- Valve screw of a hydraulic jack: shut, it holds a ball on its seat; backed off, it lets the load down. The user must be able to set the speed.
- Depths are from the front face of the steel body.
- Bore: 11 mm wide to 10 mm deep, ending in a 118° drill point; thread M8 x 1 from there (full from 11.2 mm) to 17.2 mm, then 7 mm wide to the seat.
- Ball: 5.5 mm, centred 22.4 mm deep when shut; oil pushes it outward with up to 0.68 kN.
- Drain: a 2.5 mm hole in the bore's wall, 18.5 mm deep, which must stay open to the oil.
- No oil may leak out at the front, even with the screw several turns open.
- Key: a flattened tube with an inside of 6.5 x 13.6 mm, 22 mm deep.
- Outdoors; 20,000 a year.

The screw gets a nose, a thread, a sealed stem and a blade, in that order. It is headed from 23MnB4 bolt steel, finished by cutting, threaded and hardened. The blade is painted against rust; stem and thread stay free of paint and are greased.

The nose is 4.5 mm wide and 4.5 mm long. In the 7 mm bore it leaves a ring of 1.25 mm for oil to reach the drain. A shallow cone in its tip centres the ball.

The M8 x 1 thread is 5.5 mm long. When shut, about 4.5 mm of it engages, as the drill's point takes the start of the bore's thread; that is ample for 0.68 kN. The speed is set within the first few degrees of opening: 3 degrees back it off by 0.008 mm, which opens about 0.07 mm² at the seat. At 61 MPa the oil passes at some 240 m/s, and the full load on its 35 mm ram bore sinks at about 18 mm/s. Half a turn, or 0.5 mm, would drop it at over 0.5 m/s, so the screw must be eased open, and the jack's instructions must say so.

The stem is 10.9 mm wide and carries an O-ring of 8.5 x 1.5 mm in an 8.8 mm groove. The groove sits deep enough for the ring to stay in the bore until the thread lets go. Its friction also keeps the setting.

The blade, 12 x 4.5 mm and 8 mm long with rounded corners, slips easily into the key.

CAD program (CadQuery, mm):

```python
"""Release screw. Its nose is z = 0."""

from math import hypot, radians, sqrt, tan
import cadquery as cq

FIT = 0.06
POINT = tan(radians(90 - 118 / 2))  # depth of a drill's point for each mm of radius
PLUG_D = 8
FINE_PITCH = 1
STEM_D, STEM_OUT, BLADE_W, BLADE_T, BLADE_L, BLADE_R = 11, 1.5, 12, 4.5, 8, 4
RELEASE_BALL_D = 5.5
RELEASE_SEAT_D = 3.5
RELEASE_DEPTH = 23.5
NOSE_D = 4.5
NOSE_L = 4.5
NOSE_CUP = 1
RELEASE_THREAD_L = 6.5
STEM_LIP = 1
STEM_GROOVE_D = 8.8
STEM_GROOVE_W = 2.2
PLUG_CORE = PLUG_D - FINE_PITCH


def seated(depth, chamber, seat, ball):
    """Depth of the centre of a ball that lies on the edge of its seat."""
    return depth + POINT * (chamber - seat) / 2 - sqrt(ball**2 - seat**2) / 2


RELEASE_BALL = seated(RELEASE_DEPTH, PLUG_CORE, RELEASE_SEAT_D, RELEASE_BALL_D)
RELEASE_TIP = RELEASE_BALL - RELEASE_BALL_D / 2 * hypot(1, POINT) + NOSE_CUP
STEM_FROM, STEM_TO = NOSE_L + RELEASE_THREAD_L, RELEASE_TIP + STEM_OUT

stem, top = STEM_D / 2 - FIT, STEM_TO + BLADE_L
groove = STEM_FROM + STEM_LIP
bulge = BLADE_R * (1 - sqrt(0.5))  # from the blade's square corner to the middle of its arc, along each side

screw = (
    cq.Workplane("XZ")
    .polyline([
        (0, NOSE_CUP),
        (NOSE_CUP / POINT, 0),
        (NOSE_D / 2, 0),
        (NOSE_D / 2, NOSE_L - (PLUG_D - NOSE_D) / 2),
        (PLUG_D / 2, NOSE_L),
        (PLUG_D / 2, STEM_FROM),
        (stem, STEM_FROM),
        (stem, groove),  # O-ring 8.5 x 1.5
        (STEM_GROOVE_D / 2, groove),
        (STEM_GROOVE_D / 2, groove + STEM_GROOVE_W),
        (stem, groove + STEM_GROOVE_W),
        (stem, STEM_TO),
        (BLADE_W / 2, STEM_TO + BLADE_R),
    ])
    .threePointArc((BLADE_W / 2 - bulge, top - bulge), (BLADE_W / 2 - BLADE_R, top))
    .lineTo(0, top)
    .close()
    .revolve(360, (0, 0, 0), (0, 1, 0))
)

# the flats of the blade
flat = (
    cq.Workplane("XY")
    .box(2 * BLADE_L, 2 * BLADE_W, 2 * BLADE_L)
    .edges("|Y")
    .fillet(BLADE_R)
)
for side in (-1, 1):
    screw = screw.cut(flat.translate((side * (BLADE_T / 2 + BLADE_L), 0, STEM_TO + BLADE_L)))

result = screw
```
